A drone's 320 g battery, 53 mm wide and 104 mm long in smooth film, is strapped up against a flat plastic floor 54 mm wide. It must not creep when the craft brakes at 1 g, yet it has to be shifted by hand for balance once the strap is slack; this part goes between the two. The strap presses with about 10 N. From the floor's datum, screw recesses of 6 mm diameter lie at (±12.5, -33) and (±14, 30) mm and must stay accessible. Thirty a year.

Holding the pack takes 0.32 x 9.81 = 3.1 N of friction. The pack hangs under the floor, so its own weight, also 3.1 N, comes off the strap's 10 N and leaves 6.9 N on the pad. That means a coefficient of about 0.45, which rubber gives on film and bare plastic may not. I choose EPDM sheet, 1 mm thick, so the pack hangs hardly any lower.

The pad is 48 x 50 mm. Centred 4 mm ahead of the datum, it ends 1 mm short of the front screw recesses and 6 mm short of the rear ones, so the screws come out without peeling it off. Laser cutting needs no tool, and 3 mm corner radii keep the corners from lifting when the pack is slid.

CAD program (FreeCAD, mm):

```python
"""Grip pad, drawn about its own centre, which sits at (0, -4) from the floor's datum."""

import FreeCAD as App
import Part
from FreeCAD import Vector

PAD = (48.0, 50.0, 1.0)
PAD_CORNER = 3.0

pad = Part.makeBox(*PAD, Vector(-PAD[0] / 2, -PAD[1] / 2, 0))
corners = [e for e in pad.Edges if abs(e.CenterOfMass.z - PAD[2] / 2) < 1e-6]
pad = pad.makeFillet(PAD_CORNER, corners)

result = pad
Part.show(result)
```
